The back of a bench instrument needs a cover, 470 mm wide, over a steel end wall. Heights are above the bench and depths from the wall's outer face. M4 screws enter the wall 93 and 144 mm either side of the centre, 61 mm up. Warm air leaves 81 cm² of wall slots, 84 to 202 mm either side and 94 to 142 mm up. The wall ends 156.8 mm up, and two screw heads, 211 mm either side and 125 mm up, stand 2.2 mm out of it. On the wall, 133 mm up, sit a switch (24.5 x 31 mm), a network socket (19 x 16.5 mm) and a serial port (31 x 12.5 mm), seen from behind 33 and 5 mm left and 22 mm right. The mains inlet and fuses occupy a bracket 114 mm wide and 63 mm high, 78 mm at the wall; the inlet's face is 38 mm out. A 2 mm sponge strip, 3 to 9 mm inside the wall face, has its top at 157.6 mm and wants 30% squeeze. Spills run down this side; 600 a year.

Ports, exhaust and inlet all lie at different depths, a shape that bent sheet cannot give. The panel is injection-moulded in PC-ABS V0 with 3 mm walls.

- It bows to 17 mm from the wall, too far for plugs to reach the ports. A recess brings its surface back to 3.2 mm, with a window for each part. The network socket and the serial port are only 2 mm apart. With the socket's window centred on the socket, the 1.5 mm web between these two windows would leave the serial port no clearance. Both windows are therefore set off centre, so that the web stands midway and leaves 0.25 mm at each part.
- A hood covers the inlet and reaches 42 mm out, 4 mm past the inlet's face. Its roof falls about 25 degrees outward, so spills do not stand on it. It is open below and has a 110 mm wide mouth for plug and fuses.
- Four exhaust slots of 134 x 19 mm continue inward as throats to 2.5 mm from the wall, so the air does not circulate in the panel. At their narrowest they total 84 cm², no less than the wall's slots.
- A lip at the top, 157 mm up at its inner edge, squeezes the sponge by 0.6 to 0.7 mm. Its draft brings it to 0.03 mm from the wall's top edge, less than a coat of paint, so it may ride up there and ease the sponge. The wall's designer is asked to end it 0.3 mm lower, 156.5 mm up, which leaves 0.33 mm. A relief in the lip instead would be an undercut in the mould.
- The screw heads sit in counterbores on pillars that bear on the wall, so tightening does not bend the face.

The part in CadQuery (millimetres):

```python
"""Rear panel.

The origin is on the bench, under the middle of the instrument. The wall's outer face is at x = -233,
the panel stands out toward -x, and +y is to the left as seen from behind.
"""

import math
import cadquery as cq

HALF_L, HALF_W = 233, 235  # to the outside of the end walls; to the corners
PAN_Z, SEAM_Z, DECK_Z, LIP_Z, TOP_Z = 13, 51, 85, 153, 160
BAY_END = 223
WALL, HEAVY, DRAFT, SHUT_OFF, GAP = 2.5, 3, 1, 3, 0.2  # mouldings; SHUT_OFF is the lean of edges where steel shuts on steel
SIDES = (-1, 1)


def pair(a, b):
    return [(-a, b), (a, b)]


REAR_X = 241
REAR_BOW = 9
HOOD_X = 275
LOUVRES = 7
LOUVRE_PITCH = 4.4
LOUVRE_W = 1.6
REAR_SCREWS, REAR_HEAD_X = pair(93, 61) + pair(144, 61), 243
REAR_SLOTS, REAR_SLOT = pair(146, 132) + pair(146, 104), (134, 19)
PORT_Z, SWITCH_Y, ETHERNET_Y, SERIAL_Y = 133, 33, 5, -22


def at_x(x):
    """Workplane in y and z; it extrudes toward +x."""
    return cq.Workplane("YZ", origin=(x, 0, 0))


def mirrored(half):
    """A symmetric run of points from its right half."""
    return [(-a, b) for a, b in reversed(half)] + half


def span(x, y, z, depth, taper):
    """A block from y[0] to y[1] and from z[0] to z[1] that narrows from x toward -x."""
    return (
        cq.Workplane("ZY", origin=(x, sum(y) / 2, sum(z) / 2))
        .rect(z[1] - z[0], y[1] - y[0])
        .extrude(depth, taper=taper)
    )


def posts(x, points, d, depth, taper):
    """Round bosses that stand on a plane at x, reach toward -x and narrow away from it."""
    tip = d / 2 - depth * math.tan(math.radians(taper))
    cones = [
        cq.Solid.makeCone(d / 2, tip, depth, cq.Vector(x, y, z), cq.Vector(-1, 0, 0))
        for y, z in points
    ]
    return cq.Workplane(obj=cq.Compound.makeCompound(cones))


def bow_plan(ends, bow):
    """The room within a bow in plan, which stands 'ends' from the middle of the base at its corners."""
    half = HALF_W + 1
    return (
        cq.Workplane("XY", origin=(0, 0, -1))
        .moveTo(0, half)
        .lineTo(-ends, half)
        .bezier([(-ends - 2 * bow, 0), (-ends, -half)], includeCurrent=True)
        .lineTo(0, -half)
        .close()
        .extrude(2 * TOP_Z)
    )


def rear_body(inset=0):
    """The outside of the rear panel with its hood and port recess; with an inset, the room in it."""
    body = span(
        -BAY_END, (-HALF_W + inset, HALF_W - inset), (PAN_Z + inset, TOP_Z - inset), 40, DRAFT
    ).intersect(bow_plan(REAR_X - inset, REAR_BOW))
    if inset:
        body = body.edges("not >X").fillet(inset / 2)

    sections = [
        cq.Sketch()
        .rect(2 * (half - inset), top - 2 * inset)
        .vertices()
        .fillet(5 - inset)
        .moved(cq.Location(cq.Vector(0, top / 2, -x)))
        for x, top, half in ((REAR_X + 4, 86, 68), (HOOD_X - inset, 72, 67))
    ]
    body = body.union(cq.Workplane("YZ").placeSketch(*sections).loft())
    if inset:
        body = body.faces("<X").edges().fillet(inset / 2)

    lean = math.radians(DRAFT)
    below = [
        (-BAY_END, PAN_Z),
        (-BAY_END - 60 * math.cos(lean), PAN_Z + 60 * math.sin(lean)),
        (-290, -5),
        (-BAY_END, -5),
    ]
    body = body.cut(cq.Workplane("XZ").polyline(below).close().extrude(80, both=True))
    if not inset:
        on_bow = cq.selectors.BoxSelector(
            (-REAR_X - REAR_BOW - 1, -HALF_W, PAN_Z + 1), (1 - REAR_X - REAR_BOW, HALF_W, DECK_Z)
        )
        body = body.edges(on_bow).fillet(HEAVY / 2)  # the hood's root

    recess = mirrored(
        [(44 + inset / 2, 113 - inset), (56 + inset, 122 - inset / 2), (56 + inset, 151 + inset)]
    )
    outline = cq.Sketch().polygon(recess + recess[:1]).vertices().fillet(WALL + inset)
    depth = REAR_X + REAR_BOW - HALF_L - HEAVY - GAP + inset
    body = body.cut(at_x(-REAR_X - REAR_BOW).placeSketch(outline).extrude(depth, taper=3))
    if not inset:
        floor_x = -REAR_X - REAR_BOW + depth
        floor = cq.selectors.BoxSelector((floor_x - 0.1, -60, 110), (floor_x + 0.1, 60, 155))
        body = body.edges(floor).fillet(HEAVY / 2)
    return body


def rear_backs():
    """What is open behind the rear panel."""
    # only the top lip reaches over the chassis
    backs = span(-BAY_END, (-270, 270), (-30, LIP_Z + 2 * GAP), HALF_L + GAP - BAY_END, SHUT_OFF)
    # the hood is open below
    return backs.union(
        span(-HALF_L, (-66.5, 66.5), (-30, 30), HOOD_X - HALF_L - 1.5 * HEAVY, SHUT_OFF)
    )


wall, outside = -HALF_L, -REAR_X - REAR_BOW

room = rear_body(HEAVY)
# throats of the slots
room = room.cut(
    at_x(outside)
    .pushPoints(REAR_SLOTS)
    .slot2D(REAR_SLOT[0] + 3, REAR_SLOT[1] + 3)
    .extrude(14.5, taper=DRAFT)
)
room = room.cut(posts(wall, REAR_SCREWS, 9, 20, -8))
# the edges where bosses, collars and recesses leave the main face of the moulding
main_face = max(room.faces().vals(), key=lambda f: len(f.innerWires()))
roots = [edge for wire in main_face.innerWires() for edge in wire.Edges()]
room = room.newObject(roots).fillet(HEAVY / 3)

panel = rear_body().cut(room).cut(rear_backs())
panel = panel.cut(
    at_x(-HOOD_X).center(0, 30).rect(110, 60).extrude(2 * HEAVY).edges("|X").fillet(5)
)
# the exhaust slots and the screws' counterbores, which widen outward
panel = panel.cut(
    at_x(outside).pushPoints(REAR_SLOTS).slot2D(*REAR_SLOT).extrude(15, taper=5)
)
panel = panel.cut(posts(-REAR_HEAD_X, REAR_SCREWS, 8.6, 9, -DRAFT))
panel = panel.cut(
    at_x(outside)
    .pushPoints([(s * 192, 25 + k * LOUVRE_PITCH) for s in SIDES for k in range(LOUVRES)])
    .rect(35, LOUVRE_W)
    .extrude(15)
)
# the web between the last two windows stands midway between the socket and the serial port
for size, y in (((26, 32), SWITCH_Y), ((20, 17.5), ETHERNET_Y + 0.25), ((32, 14), SERIAL_Y - 0.25)):
    panel = panel.cut(at_x(wall).center(y, PORT_Z).rect(*size).extrude(-5))
panel = panel.cut(at_x(wall).pushPoints(REAR_SCREWS).circle(5 / 2).extrude(-20))
# notches 1 mm high carry the seam of the side covers, 51 mm up, on round the corners
widening = 2 * 12 * math.tan(math.radians(DRAFT))
panel = panel.cut(
    at_x(wall - 12)
    .pushPoints(pair(HALF_W, SEAM_Z))
    .rect(2 + widening, 1 + widening)
    .extrude(12, taper=DRAFT)
)

result = panel
```
